A pool robot's fine filter is foam in a shallow frame. This part closes the frame's open front, where the water enters, and must come off by hand so that the foam can be rinsed. Depth is measured from the frame's front edge, height from its bottom, in mm.

- Frame: walls 2.2 thick. Outside half widths: 143.5 at the bottom, 145 at height 147, 114.5 at the top, height 194. Outside corner radii: 5 at the bottom, 6 at the others.
- Foam: from depth 6 to 22. It must not bulge forward.
- Eight slots in the frame's walls, 15 long, from depth 2.4 to 6.4: at x ±66 in top and bottom, and at heights 25 and 121 in each side.
- Nothing may stand ahead of the frame's edge.
- The pump draws the foam away from this part, so it bears only handling loads.
- Chlorinated water. 20,000 a year.

Water should meet as little plastic as possible, yet the foam needs holding all over. I use a rim with an open lattice: one level bar, three upright ones and eight diagonals that meet in two stars.

The bars are T-shaped. A flat 4.4 wide faces forward, and a 2.2 web behind it runs back to the foam at depth 6. This makes them stiff for their weight, and little more than the narrow webs lies on the foam inside the window.

The grid starts at depth 0.3, so it stays inside the frame, and its outline leaves 0.25 all round. Eight barbs, 14 wide, snap 1.3 into the frame's slots. Their ramps lead them in. Square front faces would only lock at a pull, and the tips lie 0.9 under the frame's outside, in slots 4 wide, where no finger can press them back. So these faces slope at 45°, from depth 2.3 at the rim to 3.85 at the tip, where the ramp starts.

To let a barb out, the frame's wall must give by 1.3. It is polypropylene too, of about 1300 N/mm², and stands 29 high on the frame's back. The barb presses on the slot's front edge, 26.4 above that back. If a strip 60 long bends, that takes 1.3 · 3 · 1300 · (60 · 2.2³ / 12) / 26.4³ = 14.7 N. On a 45° face with a friction of 0.3, the pull is 14.7 · (1 + 0.3) / (1 - 0.3) = 27 N, and perhaps twice that near a corner, where the wall is stiffer. A hand manages both, so a pull on the bars frees one barb after another.

Polypropylene suits snaps that are opened often, and chlorinated water doesn't harm it. The grid is injection moulded, parted behind the flat bars. The core forms webs, rim and the barbs' ramps. At the barbs the parting line steps back to the tips, so that the cavity forms their sloping faces.

The part in build123d (millimetres):

```python
"""Foam grid. The frame's front edge is at y = -14 and its bottom at z = 17; depth runs along +y, height along +z."""

import math
from build123d import *

DRAFT = 0.6
FAR = 300  # reach of a cutting body
FLOOR_Z = 14
TUB_WALL = 3
FRAME_Y0 = -14
FRAME_WALL = 2.2
FOAM_Y1 = 8
FOAM_T = 8
FRAME = [(143.5, FLOOR_Z + TUB_WALL, 5), (145, 164, 6), (114.5, 211, 6)]
FRAME_WINDOW, STAR_AT = [(133, 27, 2), (134, 148, 2), (106, 191, 2)], (66, 114)
GRID_Y, FOAM_Y0, GRID_BARB, SIDE_CLIPS = FRAME_Y0 + 0.3, FOAM_Y1 - 2 * FOAM_T, 1.3, (42, 138)


def tan(degrees):
    return math.tan(math.radians(degrees))


def both(half):
    """A symmetric outline from the corners of its right half."""
    return [*half, *((-p[0], *p[1:]) for p in reversed(half) if p[0])]


def outline(corners, grow=0.0, w=0.0):
    """A closed wire at height w through corners (u, v) or (u, v, radius), moved outward by grow."""
    points = [Vector(c[0], c[1], w) for c in corners]
    sense = math.copysign(1, sum(a.X * b.Y - b.X * a.Y for a, b in zip(points, points[1:] + points[:1])))
    bends = []
    for k, (point, corner) in enumerate(zip(points, corners)):
        come, go = (point - points[k - 1]).normalized(), (points[(k + 1) % len(points)] - point).normalized()
        point = point + (come + go).cross(Vector(0, 0, sense)) * (grow / (1 + come.dot(go)))
        turn = math.atan2(come.cross(go).Z, come.dot(go))
        if len(corner) > 2 and corner[2]:
            radius = max(corner[2] + grow * math.copysign(1, turn * sense), 0.3)
            leg = radius * abs(math.tan(turn / 2))
            bends.append((point - come * leg, point + (go - come).normalized() * (math.hypot(radius, leg) - radius), point + go * leg))
        else:
            bends.append((point,))
    edges = []
    for bend, following in zip(bends, bends[1:] + bends[:1]):
        edges += [Edge.make_three_point_arc(*bend)] if len(bend) > 1 else []
        edges.append(Edge.make_line(bend[-1], following[0]))
    return Wire(edges)


def tapered(face, w0, w1, draft):
    """A face at height w0 extruded to w1, narrowing on the way by the draft."""
    way = Vector(0, 0, math.copysign(1, w1 - w0))
    solid = Solid.extrude(face, way * abs(w1 - w0))
    sides = [f for f in solid.faces() if abs(f.normal_at().Z) < 0.5]
    return solid.draft(sides, Plane((0, 0, w0), z_dir=way), draft) if draft else solid


def prism(corners, w0, w1, draft=0.0, grow=0.0, on=Plane.XY):
    """An outline extruded from w0 to w1 along the normal of a plane, narrowing on the way by the draft."""
    return tapered(Face(outline(corners, grow, w0)), w0, w1, draft).moved(on.location)


def peg(d, w0, w1, at=(0, 0), draft=DRAFT, on=Plane.XY):
    """A round boss or core pin, d across at w0 and narrowing toward w1."""
    base, high = Plane((at[0], at[1], w0), z_dir=(0, 0, w1 - w0)), abs(w1 - w0)
    return (Solid.make_cone(d / 2, d / 2 - high * tan(draft), high, base) if draft else Solid.make_cylinder(d / 2, high, base)).moved(on.location)


def rib(a, b, thick, w0, w1, on=Plane.XY):
    """A drafted rib from point a to point b, thick at its root w0."""
    side = Vector(b[1] - a[1], a[0] - b[0]).normalized() * (thick / 2)
    return prism([(p[0] + s * side.X, p[1] + s * side.Y) for p, s in ((a, 1), (b, 1), (b, -1), (a, -1))], w0, w1, DRAFT, on=on)


SIDE = Plane.YZ  # sketches in y and z, extruded along x
FRONT = Plane((0, 0, 0), (-1, 0, 0), (0, 1, 0))  # sketches in -x and z, extruded along y


def across(corners, grow=0.0, half=FAR):
    """A side view in y and z, extruded to both sides."""
    return prism(corners, -half, half, grow=grow, on=SIDE)


def star(thick, w0, w1):
    """The bars that hold the foam: two stars on a cross."""
    z0, z1, (hub, middle) = FRAME[0][1] + 1, FRAME[2][1] - 1, STAR_AT
    bars = [((-145, middle), (145, middle))] + [((x, z0), (x, z1)) for x in (-hub, 0, hub)]
    bars += [((s * hub, middle), (s * x, z)) for s in (-1, 1) for x, z in ((0, z0), (0, z1), (141, z0), (129, 188))]
    return [rib(a, b, thick, w0, w1, FRONT) & frame_window(w0, w1, 0, 1.2) for a, b in bars]


def frame_window(w0, w1, draft, grow):
    return prism(both(FRAME_WINDOW), w0, w1, draft, grow, FRONT)


def lattice(face, foam):
    """Bars of T section in the window, flat at the face. Their webs, and a seat round the window, keep the foam from bulging forward."""
    root = face + math.copysign(FRAME_WALL, foam - face)
    with BuildPart() as bars:
        add(star(4.4, root, face) + star(FRAME_WALL, root, foam))
        add(frame_window(root, foam, DRAFT, 2.4) - frame_window(root, foam, -DRAFT, 0.2))
        for at in ((s * STAR_AT[0], STAR_AT[1]) for s in (-1, 1)):
            add(peg(9, root, foam, at, on=FRONT))
            add(peg(5, foam, root, at, on=FRONT), mode=Mode.SUBTRACT)
    return bars.part


def frame_side(z):
    (x0, z0, _), (x1, z1, _) = FRAME[:2]
    return x0 + (x1 - x0) * (z - z0) / (z1 - z0)


END_CLIPS = [Pos(s * STAR_AT[0], 0, z) * Rot(0, turn, 0) for s in (-1, 1) for z, turn in ((FRAME[0][1], 180), (FRAME[2][1], 0))]
LUG_CLIPS = [Pos(s * frame_side(z), 0, z) * Rot(0, 90 * s, 0) for s in (-1, 1) for z in SIDE_CLIPS]

root, edge, tip = GRID_Y + FRAME_WALL, -FRAME_WALL - 0.25, GRID_BARB - FRAME_WALL
catch = root - 0.2  # here the barbs' front faces leave the rim; they slope at 45 degrees, so that a pull frees them
with BuildPart() as grid:
    add([prism(both(FRAME), root, GRID_Y, grow=edge, on=FRONT), prism(both(FRAME), root, FOAM_Y0, DRAFT, edge, FRONT) - prism(both(FRAME), root, FOAM_Y0, -DRAFT, edge - 2, FRONT)])
    add(frame_window(root, GRID_Y, 0, 0), mode=Mode.SUBTRACT)
    add(lattice(GRID_Y, FOAM_Y0))
    with Locations(*END_CLIPS, *LUG_CLIPS):
        add(across([(catch - 1, edge - 1), (catch + tip - edge, tip), (FOAM_Y0, edge - 0.2), (FOAM_Y0, edge - 1)], half=7))

result = grid.part
```
